The plastic box in our robot's goods bay slides in from behind and rests on a floor plate. It needs a part across its back that holds it in place and comes off for service. One a robot, 1,500 a year.

Datum: the robot's middle (x) and the top of the floor plate (z), mm. Two frame flanges and the box's two bosses all end in one upright plane. The flanges have M4 threads at x = ±12, at z = -20 and z = 374. The bosses have M4 threads at x = 0, z = 58 and z = 268. Between them, at z = 163, a 5 mm plastic stub stands 3 proud of the plane.

Keep clear of the 9 mm holes at x = ±48, level with the flanges' screws; a screwdriver passes through them. In braking, the loaded box pulls with 17 N at most, and friction on the floor takes much of that.

All six screws lie in one plane, so a flat strip does it, laser cut from 1.9 mm DC01 and zinc plated. No bend is needed.

The strip is 410 mm long, 8 mm past the end screws, and 44 mm wide. That takes the screws at ±12 mm with metal to spare and stays 21 mm clear of the screwdriver holes.

If friction held nothing, 17 N shared by the two bosses would bend it with about 840 N mm. Beside a screw hole that gives 35 MPa, which is low, but the strip would bow by about 3 mm in the middle. I accept that, because the loaded box's friction carries most of the pull.

The holes on the flanges are 5 mm, so the strip can shift to suit the box; those on the bosses are 4.5 mm. A 6 mm hole clears the plastic stub by up to 0.5 mm all round, so the stub only holds the strip roughly in place while the screws go in. The boss screws, with 0.25 mm all round, locate the strip on the box.

The model, in build123d:

```python
"""Liner strap. Drawn flat: y is the height over the ground, so the top of the floor plate (z = 0 in the brief) is at y = 372, BAY_Z."""

from build123d import *

CLEAR = {2.5: 2.9, 3: 3.4, 4: 4.5, 5: 5.5, 6: 6.6}  # clearance holes, ISO 273 medium
FLANGE_HOLE = 20
FLOOR_Z = 236
BAY_Z = 372
ROOF_Z = 726
BACK_SCREW_X = 12
SHELL_SCREW_Z = (FLOOR_Z + FLANGE_HOLE, BAY_Z - FLANGE_HOLE, ROOF_Z + FLANGE_HOLE)
LINER_BOSS_Z = (430, 640)
LINER_SPRUE = 5
BACK_W = 44
BACK_T = 1.9


def holes(spots, d, z=0.0, depth=30):
    """Upright holes, as solids to take away."""
    return [Solid.make_cylinder(d / 2, depth, Plane((x, y, z - 1))) for x, y in spots]


BACK_SCREWS = [(x, z) for z in SHELL_SCREW_Z[1:] for x in (-BACK_SCREW_X, BACK_SCREW_X)] + [(0, z) for z in LINER_BOSS_Z]

with BuildPart() as strap:
    with BuildSketch():
        with Locations((0, sum(SHELL_SCREW_Z[1:]) / 2)):
            RectangleRounded(BACK_W, SHELL_SCREW_Z[2] - SHELL_SCREW_Z[1] + 16, 5)
    extrude(amount=BACK_T)
    add(holes(BACK_SCREWS[:4], CLEAR[4] + 0.5) + holes(BACK_SCREWS[4:], CLEAR[4]) + holes([(0, sum(LINER_BOSS_Z) / 2)], LINER_SPRUE + 1), mode=Mode.SUBTRACT)

result = strap.part
```
